- Weather skin over the right half of a robot's turret: back, roof and the round front that covers a reducer.
- Datum: the reducer's axis and the turret's middle plane. The reducer is 150 mm in diameter.
- Sideways it fills the space from an upright's outer face at 62 mm to a side panel at 192 mm.
- The back stands 378 mm behind the axis. Its lower screws are M4, 237.5 mm below the axis, 85 and 165 mm from the middle. Two M5 screws for a box behind pass 115 and 195 mm below the axis, 150 mm from the middle.
- The front panel is 3 mm thick. Its top edge is 78 mm below the axis, and its outer face 73 mm behind it.
- An aerial with an M16 stem stands on the roof, 170 mm from the middle and 105 mm behind the axis.
- Rain must run off. 40 a year.

One strip of sheet can cover back, roof and front without a seam across the top, where rain would stand. The joints along its two edges, against upright and side panel, are bedded in liquid gasket. I use 2 mm 5052-H32, which folds to a 3 mm inside radius without cracking.

The front is rolled to 78 mm outside. Its inside radius of 76 mm passes 1 mm clear of the reducer, so the turret's nose is as small as it can be. From there the roof falls 3° to the rear, breaks down over a short slope and becomes the back. Under the reducer the sheet runs back over the front panel's full thickness, to 76 mm behind the axis, and lies on the panel's top edge, bedded in gasket there too. If it stopped at the panel's outer face, 3 mm sooner, the two would meet only corner to corner, and water that creeps round the front could get in.

The strip is 129.4 mm wide, 0.3 mm less on each side than the space between upright and side panel. The coating takes about 0.1 mm on each edge, and the gasket fills the other 0.2 mm. At the full 130 mm there would be no room for either, and the strip would hold the side panel off its seats. All holes are in flat stretches, away from the bends: two for M4, two for M5 and one of 16.5 mm for the aerial. Powder coating finishes it.

The part in CadQuery (millimetres):

```python
"""Right shell. x is measured from the turret's middle plane, with the right half at negative x; y points to the rear and z up. The reducer's axis lies at y = -200, z = 685."""

import math
import cadquery as cq

TURRET_X, TURRET_Y, TURRET_Z, BASE_TOP = 192, (-127, 178), 440, 455
SHOULDER, DRUM_R, ROOF_FALL = (-200, 685), 78, 3
CHEEK_X = (42, 62)
SKIN, PANEL = 2, 3
BEND_R = 3  # inside
EDGE_GAP = 0.3  # on each side, for the coating and the gasket
ROOF_AERIAL = (-170, -95)
M4_CLEAR, M5_CLEAR = 4.5, 5.5

FALL = math.radians(ROOF_FALL)


def roof_z(y):
    return SHOULDER[1] + DRUM_R / math.cos(FALL) - (y - SHOULDER[0]) * math.tan(FALL)


DRUM_FRONT, DRUM_UNDER = SHOULDER[0] - DRUM_R, SHOULDER[1] - DRUM_R
SILL_Z = (TURRET_Z + BASE_TOP) / 2
SHELL_SCREWS = [(-x, SILL_Z) for x in (85, 165)]
PACK_SCREWS = [(-150, z) for z in (490, 570)]

x0, x1 = -(TURRET_X - EDGE_GAP), -(CHEEK_X[1] + EDGE_GAP)
width, middle = x1 - x0, (x0 + x1) / 2
rear = TURRET_Y[1]
panel_top = 620

# Roof and drum, as a closed tube
shell = (
    cq.Workplane("YZ")
    .workplane(offset=x0)
    .moveTo(rear, DRUM_UNDER)
    .lineTo(rear, 640)
    .lineTo(115, roof_z(115))
    .lineTo(SHOULDER[0] + DRUM_R * math.sin(FALL), SHOULDER[1] + DRUM_R * math.cos(FALL))
    .threePointArc((DRUM_FRONT, SHOULDER[1]), (SHOULDER[0], DRUM_UNDER))
    .close()
    .extrude(width)
    .edges("|X")
    .filter(lambda e: e.Center().y > 100 and e.Center().z > panel_top)
    .fillet(BEND_R + SKIN)
    .faces("|X")
    .shell(-SKIN)
)

# The underside ends on the front panel's top edge
floor_end = TURRET_Y[0] + PANEL
opening = cq.Workplane("XY").box(width + 2, rear - SKIN - floor_end, 10, centered=(True, False, True)).translate(
    (middle, floor_end, DRUM_UNDER)
)
shell = shell.cut(opening)

# Rear panel with its screw holes
rear_panel = (
    cq.Workplane("XZ", origin=(0, rear, 0))
    .moveTo(middle, (TURRET_Z + panel_top) / 2)
    .rect(width, panel_top - TURRET_Z)
    .pushPoints(SHELL_SCREWS)
    .circle(M4_CLEAR / 2)
    .pushPoints(PACK_SCREWS)
    .circle(M5_CLEAR / 2)
    .extrude(SKIN)
)
shell = shell.union(rear_panel)

# Aerial hole, square to the roof
aerial_plane = cq.Plane(
    origin=(ROOF_AERIAL[0], ROOF_AERIAL[1], roof_z(ROOF_AERIAL[1])),
    xDir=(1, 0, 0),
    normal=(0, math.sin(FALL), math.cos(FALL)),
)
shell = shell.cut(cq.Workplane(aerial_plane).circle(8.25).extrude(2 * SKIN, both=True))

result = shell
```
